The pen head of a small plotter is built on one plate, which sits on a rail carriage 45.4 mm long across the machine and 27 mm wide, with M3 threads on a 20 mm square. From the carriage's centre, two drive belts run across 3.5 mm ahead, 11 and 23 mm above the carriage, and both must be anchored at each side. Each pulls with up to 40 N, and both may pull on the same side. A bar 50 mm long and 6.35 mm thick stands on the plate with its middle 26.8 mm ahead, held by M3 screws from below at ±22 mm. At the ends of travel there is 35 mm of room to each side. 300 a year, used indoors.

Both belts on one side can share an upright M4 post, so the plate needs one tapped hole a side. They stand at ±26 mm, where a screw tip coming through the plate passes 1.3 mm beyond the carriage's end at 22.7 mm. The posts tip the plate with about 40 × (20 + 8) = 1,120 N mm. Less its holes, at least 46 mm of 3 mm sheet carries that, at 1,120 / 71 = 16 MPa, so 5052-H32 is ample.

At 68 mm wide the plate leaves 1 mm to spare at each end of travel. It is 60 mm deep, which brings its front edge flush with the bar. The bar's screw holes then lie 3.2 mm from that edge with a web of only 1.5 mm, so they are drilled after laser cutting.

Four 3.4 mm holes match the carriage. Four 5 mm holes and two slots are left open. The finish is black anodising.

The part in build123d (millimetres):

```python
"""Head plate."""

from build123d import *

SHEET = 3.04
CLEAR = {2: 2.4, 3: 3.4, 4: 4.5, 5: 5.5}  # clearance holes by thread
SIDES = (-1, 1)  # left, right
GUIDE = dict(w=12, h=8, waist=10, pitch=25, hole=3.5, head=6, sink=4.5, top=13, gap=3, wide=27, long=45.4, steel=32.4, along=20, across=20, m=3, deep=3.5)
BELT_LAND = 0.25
BELT_TIP = 1
BELT_FOLD = BELT_TIP + BELT_LAND + 0.1  # between the pitch lines where a belt is folded on itself, its teeth in mesh
BELT_LINE = -3.5  # where the belts cross the gantry
BLOCK_HOLES = [(i * GUIDE["across"] / 2, k * GUIDE["along"] / 2) for i in SIDES for k in SIDES]
HEAD_W, HEAD_L, HEAD_R = 68, 60, 5
HEAD_SLOTS, HEAD_SLOT = [(k * 30.5, BELT_LINE) for k in SIDES], (11, 2.5)
HEAD_HOLES, HEAD_HOLE_D = [(i * 28, k * 19.5) for i in SIDES for k in SIDES], 5
BELT_POST_X = 26
BELT_POSTS = [(k * BELT_POST_X, BELT_LINE - BELT_FOLD / 2) for k in SIDES]
MOUNT_T = 6.35
MOUNT_FRONT = -HEAD_L / 2
MOUNT_SCREWS = [(k * 22, MOUNT_FRONT + MOUNT_T / 2) for k in SIDES]


def circles(d, places):
    with BuildSketch() as holes:
        with Locations(*places):
            Circle(d / 2)
    return holes.sketch


with BuildPart() as plate:
    with BuildSketch():
        RectangleRounded(HEAD_W, HEAD_L, HEAD_R)
        add(circles(CLEAR[3], BLOCK_HOLES), mode=Mode.SUBTRACT)
        add(circles(HEAD_HOLE_D, HEAD_HOLES), mode=Mode.SUBTRACT)
        add(circles(4, BELT_POSTS), mode=Mode.SUBTRACT)  # tapped M4
        add(circles(CLEAR[3], MOUNT_SCREWS), mode=Mode.SUBTRACT)
        with Locations(*HEAD_SLOTS):
            SlotOverall(*HEAD_SLOT, rotation=90, mode=Mode.SUBTRACT)
    extrude(amount=SHEET)

result = plate.part
```
